Hand-opened lid over a pool cleaner's dirt basket. Datum: middle of the hinge axis; (aft, up) in mm.

- Hinge: fixed 3 mm pins from both sides, tips 129.4 mm from the middle. Opens 90°; a fixed cross bar at (18 to 23, 16.5 to 22.5) may serve as stop.
- Opening: 274.8 mm wide at the hinge, 0.6° wider upward a side. The deck's front edge is at (140, 130); below it a ledge of the deck, at (133 to 138, 101.3), bears the shut lid.
- Sill: under the lid's front edge, 6.3 mm below the axis, with a groove of 6.9 mm radius about the axis. The edge must swing inside it.
- Outer line, shared with the shell: (−4, 6), (5, 41), (44, 84), (77, 107), (110, 122), (140, 130).
- Basket: hold its top down at (76, 69), 112 mm to each side, sloping 22°; about 15 N.
- Latch: 116 mm wide, on 3 mm pins at (132, 117), swings 12°, pushed by a 7 mm spring. A finger must get under its front edge. Its leg, 36 mm wide with its front face at 128 mm aft, reaches down through the lid and hooks under the deck's ledge; the spring pushes the leg aft, 98 mm up.
- Sun, chlorine.
- 20,000 a year.

This is a large, sunlit skin made 20,000 times a year, so it is injection moulded in ASA with a 2.5 mm wall. It follows the shell's line with a 0.4 mm seam along the sides.

Two arms, 4.6 mm thick at the top and 3.5 mm at the pins, hang at 133.8 mm from the middle and turn on the pins in 3.3 mm holes. Their rear edges meet the cross bar at 90°, so the stop needs no extra part.

The basket pushes up with 15 N, 25 mm inboard of the edges. Two ribs therefore run along the inside, 112 mm from the middle, and each grows a finger down to the basket's top, cut to its 22° slope. They stiffen the skin where the load enters.

At the rear a scoop ramps down in front of the latch to let a finger under it. Its floor has a slot whose front end stops the latch at 12°, and a seat for the spring. Two lugs carry the latch pins, and two feet stand on the deck's ledge when the lid is shut. Two tapering creases run along the outside.

The part in build123d (millimetres):

```python
"""Lid, shut. x runs aft, y to the right and z up; the hinge axis lies at x = -169, z = 89."""

import functools
import math
from build123d import *

ADD, CUT, KEEP = Mode.ADD, Mode.SUBTRACT, Mode.INTERSECT
UP = (0, 0, 1)
FORE = (-1, 0, 0)
SIDES = (-1, 1)  # left, right
DRAFT = 0.6
WALL = 2.5
ROOT = 0.8
SEAM = 0.4
DOWEL_FREE = 3.3
CROWN = [(-174.2, 76), (-173.4, 95), (-170.4, 113), (-163.5, 130), (-151, 147), (-125, 173), (-92, 196.5), (-59, 211), (-29, 219.5), (22, 229), (70, 233.5), (112, 235.5)]
OPEN_Y, OPEN_Z, OPEN_X, OPEN_R = 137.4, 85, 95, 17  # the shell's opening for lid and deck
SEAM_X = -29
BAR_X, BAR_Z, BAR_T = (-151, -146), 111.5, 6  # cross bar, which stops the open lid
CREASE_TIP, CREASE_SEAM, CREASE_Z = (95.5, 93, 91.5, 89), (77.5, 69.5, 64.5, 60), 103
CREASE_DEPTH, PANEL_DEPTH = 6.5, 4
HINGE_X, HINGE_Z, LID_Z, LID_OPEN, ARM_Y, ARM_T, TOE_Z = -169, 89, 85, 90, 133.8, 4.6, 67
SCOOP_Z, SCOOP_Y, SCOOP_RAMP = 196.5, 42, [(-90, 206.5), (-56, 196.5)]
LATCH_X, LATCH_Z, LATCH_OPEN, LATCH_LUG_Y = -37, 206, 12, (39.5, 58.5)
PADDLE_Z = 215.7
LEG_X = -41
LEG_W = 36
CATCH_Z = 187.8
CATCH_X = -37.5
SPRING_Z = 187
SPRING_X = -55
SPRING_D = 7
GRIP_Z = 238
INTAKE_X = -92
BASKET_X = -93
BASKET_TOP = 158
BASKET_SLOPE = 22


def sin(degrees):
    return math.sin(math.radians(degrees))


def cos(degrees):
    return math.cos(math.radians(degrees))


def tan(degrees):
    return math.tan(math.radians(degrees))


def mirrored(half):
    """A section that is given from its middle outward, with its other half."""
    return [(-u, v) for u, v in reversed(half) if u] + list(half)


def inset(line, depth):
    """An open polyline moved by depth to its right."""
    ways = [(Vector(*b) - Vector(*a)).normalized() for a, b in zip(line, line[1:])]
    normals = [Vector(w.Y, -w.X) for w in (ways[0], *ways, ways[-1])]
    moved = [Vector(*p) + (m + n) * (depth / (1 + m.dot(n))) for p, m, n in zip(line, normals, normals[1:])]
    return [(p.X, p.Y) for p in moved]


def side(y):
    """The side view's plane (x, z) at y; it faces -y."""
    return Plane.XZ.offset(-y)


def across(x):
    """The end view's plane (y, z) at x; it faces +x."""
    return Plane.YZ.offset(x)


def level(z, x=0, y=0):
    return Plane((x, y, z))


def outline(plane, points):
    """A closed sketch through (u, v) or (u, v, corner radius)."""
    with BuildSketch() as sketch:
        with BuildLine():
            Polyline([p[:2] for p in points], close=True)
        make_face()
        for p in points:
            if len(p) > 2:
                fillet(sketch.vertices().sort_by_distance((p[0], p[1], 0))[0], p[2])
    face = sketch.face()
    return plane * (face if face.normal_at().Z > 0 else -face)


def oblong(plane, size, r=0):
    with BuildSketch(plane) as sketch:
        RectangleRounded(*size, r) if r else Rectangle(*size)
    return sketch.sketch.face()


def slab(plane, points, depth, mode=ADD, both_ways=False):
    extrude(outline(plane, points), depth, dir=plane.z_dir, both=both_ways, mode=mode)


def block(planes, size, height, r=0, draft=DRAFT, mode=ADD):
    """Drafted pads or pockets; size is at the plane, and a negative height goes against it."""
    less = abs(height) * tan(draft)
    tip = (size[0] - 2 * less, size[1] - 2 * less)
    add([Solid.make_loft([oblong(p, size, r).outer_wire(), oblong(p.offset(height), tip, r and r - less).outer_wire()], ruled=True)
         for p in (planes if isinstance(planes, list) else [planes])], mode=mode)


def boss(places, d, height, way=UP, draft=DRAFT, mode=ADD):
    """Round bosses or holes, d across at their places and narrowing along way."""
    with Locations(*[Plane(p, z_dir=way) for p in places]):
        if draft:
            Cone(d / 2, d / 2 - height * tan(draft), height, align=(Align.CENTER, Align.CENTER, Align.MIN), mode=mode)
        else:
            Cylinder(d / 2, height, align=(Align.CENTER, Align.CENTER, Align.MIN), mode=mode)


def hole(places, d, depth, way=UP, draft=0):
    boss(places, d, depth, way, draft, CUT)


def rib(plane, points, thickness, mode=ADD, pull=UP):
    """A rib on the plane's outline. It is thickness at its first point and thins from there along the pull, by the draft."""
    root = plane.from_local_coords(points[0][:2])
    faces = [[Vector(p[0], p[1], s * (thickness / 2 - abs((plane.from_local_coords(p[:2]) - root).dot(Vector(pull))) * tan(DRAFT))) for p in points] for s in SIDES]
    add(Solid.make_loft([Wire.make_polygon([plane.from_local_coords(p) for p in face]) for face in faces], ruled=True), mode=mode)


def cove(builder, r, where=lambda at: True, select=Select.LAST, over=0):
    """Rounds the sharp inside corners that the last feature left, if they are longer than over and their middles lie where."""
    faces = {edge: [] for edge in builder.edges(select) if edge.length > over and where(edge @ 0.5)}
    for face in builder.faces():
        for edge in face.edges():
            if edge in faces:
                faces[edge].append((face.normal_at(edge @ 0.5), edge % 0.5))
    fillet([edge for edge, pair in faces.items() if pair[0][0].cross(pair[-1][0]).dot(pair[0][1]) < -0.5], r)


@functools.cache
def crown():
    return Edge.make_spline([Vector(x, 0, z) for x, z in CROWN])


def crown_where(axis, value):
    """How far along the crown it reaches that x (axis 0) or z (axis 2)."""
    low, high = 0, 1
    for _ in range(24):
        middle = (low + high) / 2
        low, high = (middle, high) if tuple(crown() @ middle)[axis] < value else (low, middle)
    return low


def crown_z(x):
    return (crown() @ crown_where(0, x)).Z


def crown_plane(u):
    """Square to the crown: u across the robot, v out of the skin."""
    return Plane(crown() @ u, (0, 1, 0), crown() % u)


@functools.cache
def opening(less, z0=70):
    """The plan of lid and deck, which widens upward by the draft."""
    with BuildPart() as body:
        sections = []
        for z in (z0, 270):
            y, x = OPEN_Y - less + (z - OPEN_Z) * tan(DRAFT), OPEN_X - less + (z - GRIP_Z) * tan(DRAFT)
            sections.append(outline(level(z), [(-200, -y), (x, -y, OPEN_R - less), (x, y, OPEN_R - less), (-200, y)]))
        loft(sections, ruled=True)
    return body.part


@functools.cache
def over_lid(depth, reach):
    """All that lies outside the lid's creased face, from depth under it to reach above it."""
    start, tip, seam = crown_where(2, LID_Z - 7), crown_where(2, CREASE_Z), crown_where(0, SEAM_X)
    with BuildPart() as body:
        sections = []
        for k in range(19):
            u = start + (seam + 0.02 - start) * k / 18
            t = (u - tip) / (seam - tip)
            f = min(max(t, 0), 1)
            fade = f * f * (6 - 8 * f + 3 * f * f)
            ys = [a + (b - a) * t for a, b in zip(CREASE_TIP, CREASE_SEAM)]
            line = [(ys[3], -PANEL_DEPTH * fade), (ys[2], -CREASE_DEPTH * fade), (ys[1], -CREASE_DEPTH * fade), (ys[0], 0), (150 + reach, 0)]
            line = inset(mirrored(line), depth)
            plane = crown_plane(u)
            sections.append(Wire.make_polygon([plane.from_local_coords(p) for p in (*line, (line[-1][0], reach), (line[0][0], reach))]))
        add(Solid.make_loft(sections))
    return body.part


@functools.cache
def scoop(depth, top):
    """The lid's finger scoop, grown by depth: a ramp down to its floor, and sides that rise at 45 degrees."""
    with BuildPart() as body:
        slab(across(SCOOP_RAMP[0][0]), inset(mirrored([(SCOOP_Y - 5, SCOOP_Z - 5), (SCOOP_Y + top - SCOOP_Z, top)]), depth), 66)
        slab(Plane.XZ, [*inset([*SCOOP_RAMP, (-20, SCOOP_Z)], depth), (-20, 230), (-95, 230)], 70, KEEP, True)
    return body.part


u, v = BAR_X[0] - HINGE_X, BAR_Z - BAR_T - HINGE_Z
stop = HINGE_X + u * cos(LID_OPEN) + v * sin(LID_OPEN)  # the arms' rear edge meets the cross bar when the lid is open
with BuildPart() as lid:
    add(over_lid(WALL, 8))
    add(scoop(WALL, PADDLE_Z))
    slab(Plane.XZ, [(-190, 60), (-190, LID_Z), (HINGE_X - 4.8, LID_Z), (HINGE_X - 2.1, LID_Z - 2), (HINGE_X, LID_Z - 2), (HINGE_X, 60)], 170, CUT, True)  # the edge swings in the sill's groove
    for s in SIDES:  # hinge arms, stiffening ribs, latch lugs, feet that stand on the deck's ledge, and spring seat
        rib(side(s * ARM_Y), [(stop + 0.6, 143), (-176, 112), (-176, LID_Z), (HINGE_X + 5.2, LID_Z), (stop - 7, TOE_Z), (stop - 0.03, TOE_Z)], ARM_T)
        cove(lid, ROOT, over=30)
        edge = [crown_plane(crown_where(0, x)) for x in (-160, -145, -125, -105, -75, -50, -38)]
        top, low = ([(p.X, p.Z) for p in (e.from_local_coords((0, v)) for e in edge)] for v in (2, -7.5))
        finger = [(x, BASKET_TOP + 0.1 + (x - BASKET_X) * tan(BASKET_SLOPE)) for x in (INTAKE_X - 4, INTAKE_X + 4)]  # holds the basket down on its seal
        rib(side(s * 112), [(low[-1][0] + 0.5, top[-1][1]), *top[-2::-1], *low[:4], *finger, *low[4:]], 3.4)
        cove(lid, ROOT, lambda at: at.X < -39 and at.Z > crown_z(at.X) - 6)
        rib(side(s * LATCH_LUG_Y[1]), [(LATCH_X - 4.5, 214), (LATCH_X - 4, LATCH_Z - 4), (LATCH_X + 4, LATCH_Z - 4), (LATCH_X + 4.5, 214)], 3.6)
        block(level(SCOOP_Z - 1, CATCH_X + 3.5, s * (LEG_W / 2 + 7)), (4.5, 2.4), CATCH_Z + WALL - SCOOP_Z + 1)
        rib(side(s * 6), [(SPRING_X - 1, SCOOP_Z - 1), (SPRING_X - 0.8, SPRING_Z - 5), (SPRING_X + 2, SPRING_Z - 5), (SPRING_X + 6, SCOOP_Z - 1)], 2.2)
    block(level(SCOOP_Z - 1, SPRING_X - 0.6), (3.6, 15.4), SPRING_Z - 5.5 - SCOOP_Z + 1)
    add(over_lid(0, 30), mode=CUT)
    add(scoop(0, PADDLE_Z + 2), mode=CUT)
    add(opening(SEAM, TOE_Z - 1), mode=KEEP)
    slab(Plane.XZ, [(SEAM_X - SEAM - 0.4, 185), (SEAM_X - SEAM + 0.2, 240), (0, 240), (0, 185)], 170, CUT, True)
    slot = LATCH_X + (LEG_X - LATCH_X) / cos(LATCH_OPEN) - (LATCH_Z - SCOOP_Z + WALL) * tan(LATCH_OPEN) - 0.03  # its end stops the latch
    block(level(SCOOP_Z + 1, slot + 10), (20, LEG_W + 1), -5, draft=0, mode=CUT)
    hole([(SPRING_X + 3, 0, SPRING_Z)], SPRING_D + 0.6, 3, FORE)
    for s in SIDES:
        hole([(HINGE_X, s * 140, HINGE_Z)], DOWEL_FREE, 140 - ARM_Y + 5, (0, -s, 0))
        hole([(LATCH_X, s * (LATCH_LUG_Y[1] + 6), LATCH_Z)], DOWEL_FREE, 18, (0, -s, 0))

result = lid.part
```
